Job: carry the drive from the lower end of an upright spindle to a crown gear on a wheel axle, inside the swivelling turret of a cleaning robot. Heights are above the axle's axis, which crosses the spindle's, in mm.
- Spindle: steel, 2 diameter, knurled, ending at height 3.5. The part is pressed on from below, with the spindle's top backed up.
- Crown gear: 16 teeth, module 0.6, standing to one side. Its pitch plane is 2.4 from the spindle's axis, its tooth tips 2.05, its roots 3.25, at radii 4 to 5.6 from the axle. Inside radius 4.1 its face is solid up to the tips.
- The crown's hub below reaches height 2.2; the turret's roof is at 6.5.
- Ratio 2:1, at 528 rpm.
- Stall torque 50 mN·m, for about a second.
- Greased for life.
- 200,000 pieces a year.

Half of 16 is eight teeth, few enough to be undercut and weak at the root. I shift the profile outward by 0.4 of the module and let the flanks spread by 2.5° below the base circle.

At stall a tip at radius 3.06 carries 50/3.06 = 16.3 N, 1.17 above the root. The crown's teeth end at radius 5.6, so they bear on only 1.2 of the pinion's 1.9; the root beside them helps for about a module, which makes 1.8. On a root 1.06 thick this is 6 × 16.3 × 1.17/(1.8 × 1.06²) = 57 MPa, acceptable in acetal for a second.

The teeth stand between heights 4.4 and 6.3, above the crown's solid middle and 0.2 below the roof. Below them a plain end, 3.7 across, clears that middle by 0.2 and stops at height 2.7, over the crown's hub.

The bore is blind, so the pinion is pressed home until its floor meets the spindle's end, and its height needs no gauge. The bore is only 0.03 under the shaft, a stretch of 1.5%; the knurl takes the torque. Moulded with the gate in the middle of the closed end, the ring has no weld line to split.

CAD program (build123d, mm):

```python
"""Spindle pinion, about the spindle's axis. z counts from the floor; the axle's axis lies at z = 8.5."""

import math
from functools import cache
from build123d import *

DRAFT = 1
PINION_GRIP = 0.03
LEAD_IN = 0.3
ADD = Mode.ADD
CUT = Mode.SUBTRACT
CENTRE = ((0, 0),)
SIDES = (-1, 1)
MODULE = 0.5
PRESSURE_ANGLE = 20
BACKLASH = 0.08
PINION_TEETH = 8
AXLE_MODULE, AXLE_SHIFT, AXLE_FLARE = 0.6, 0.4, 2.5  # module, profile shift, and the degrees by which each flank spreads below the base circle
SHAFT_D = 2
BLIND_T = 0.8
SPINDLE_Z = 12
PINION_Z = 12.9
PINION_TOP_Z = 14.8


def polar(r, angle, about=(0, 0)):
    return about[0] + r * math.cos(math.radians(angle)), about[1] + r * math.sin(math.radians(angle))


@cache
def teeth(count, shift=0.0, module=MODULE, flare=0.0):
    """Involute spur teeth, the first on +x; the tips are shortened so that small pinions run free. flare: degrees by which each flank spreads toward the root."""
    angle, pitch_r = math.radians(PRESSURE_ANGLE), module * count / 2
    base_r, root_r, tip_r = pitch_r * math.cos(angle), pitch_r - module * (1.25 - shift), pitch_r + module * (0.9 + shift / 2)
    thick = module * (math.pi / 2 + 2 * shift * math.tan(angle)) - BACKLASH / 2

    def flank(r, middle, side):
        roll = math.acos(min(1, base_r / r))
        return polar(r, middle + side * math.degrees(thick / 2 / pitch_r + math.tan(angle) - angle - math.tan(roll) + roll) + side * flare * (r < base_r))

    start_r, edges = max(base_r, root_r), []
    for k in range(count):
        middle = k * 360 / count
        for side in SIDES:
            edges.append(Edge.make_three_point_arc(*(flank(r, middle, side) for r in (start_r, (start_r + tip_r) / 2, tip_r))))
            if start_r > root_r:
                edges.append(Edge.make_line(flank(root_r, middle, side), flank(start_r, middle, side)))
        edges.append(Edge.make_three_point_arc(flank(tip_r, middle, -1), polar(tip_r, middle), flank(tip_r, middle, 1)))
        edges.append(Edge.make_three_point_arc(flank(root_r, middle, 1), polar(root_r, middle + 180 / count), flank(root_r, middle + 360 / count, -1)))
    face = Face(Wire(edges))
    return face if face.normal_at().Z > 0 else -face


def prism(outline, z0, z1, taper=DRAFT, mode=ADD):
    """The outline at z0, drawn to z1; it narrows that way by the taper."""
    start, solids = Plane((0, 0, z0), z_dir=(0, 0, z1 - z0)), []
    for face in outline.faces():
        solid = Solid.extrude(Pos(0, 0, z0) * face, (0, 0, z1 - z0))
        solids.append(solid.draft(solid.faces().filter_by(Plane.XY, reverse=True), start, taper) if taper else solid)
    add(solids, mode=mode)


def turned(profile, places=CENTRE, mode=ADD):
    """A profile of (r, z) or (r, z, fillet) corners, revolved about z."""
    with BuildPart() as drawn:
        with BuildSketch(Plane.XZ) as section:
            corners = [p[:2] for p in profile]
            clockwise = sum(a[0] * b[1] - a[1] * b[0] for a, b in zip(corners, corners[1:] + corners[:1])) < 0
            Polygon(*(corners[::-1] if clockwise else corners), align=None)
            for p in profile:
                if len(p) > 2:
                    fillet(section.vertices().sort_by_distance((*p[:2], 0))[0], p[2])
        revolve(axis=Axis.Z)
    with Locations(*places):
        add(drawn.part, mode=mode)


def peg(d, z0, z1, places=CENTRE, taper=DRAFT, mode=ADD):
    """A round boss or cored hole, d across at z0; it narrows toward z1 by the taper."""
    turned([(0, z0), (d / 2, z0), (d / 2 - abs(z1 - z0) * math.tan(math.radians(taper)), z1), (0, z1)], places, mode)


def bore(d, z0, z1, places=CENTRE, lead=LEAD_IN, taper=0.0):
    """A hole from its chamfered mouth at z0 to z1."""
    end_r = d / 2 - abs(z1 - z0) * math.tan(math.radians(taper))
    turned([(0, z0), (d / 2 + lead, z0), (d / 2, z0 + math.copysign(lead, z1 - z0)), (end_r, z1), (0, z1)], places, CUT)


with BuildPart() as pinion:
    prism(teeth(PINION_TEETH, AXLE_SHIFT, AXLE_MODULE, AXLE_FLARE), PINION_Z, PINION_TOP_Z, 0)
    peg(SHAFT_D + 2 * BLIND_T + 0.1, PINION_Z, SPINDLE_Z - BLIND_T)
    bore(SHAFT_D - PINION_GRIP, PINION_TOP_Z, SPINDLE_Z, lead=0.15)

result = pinion.part
```
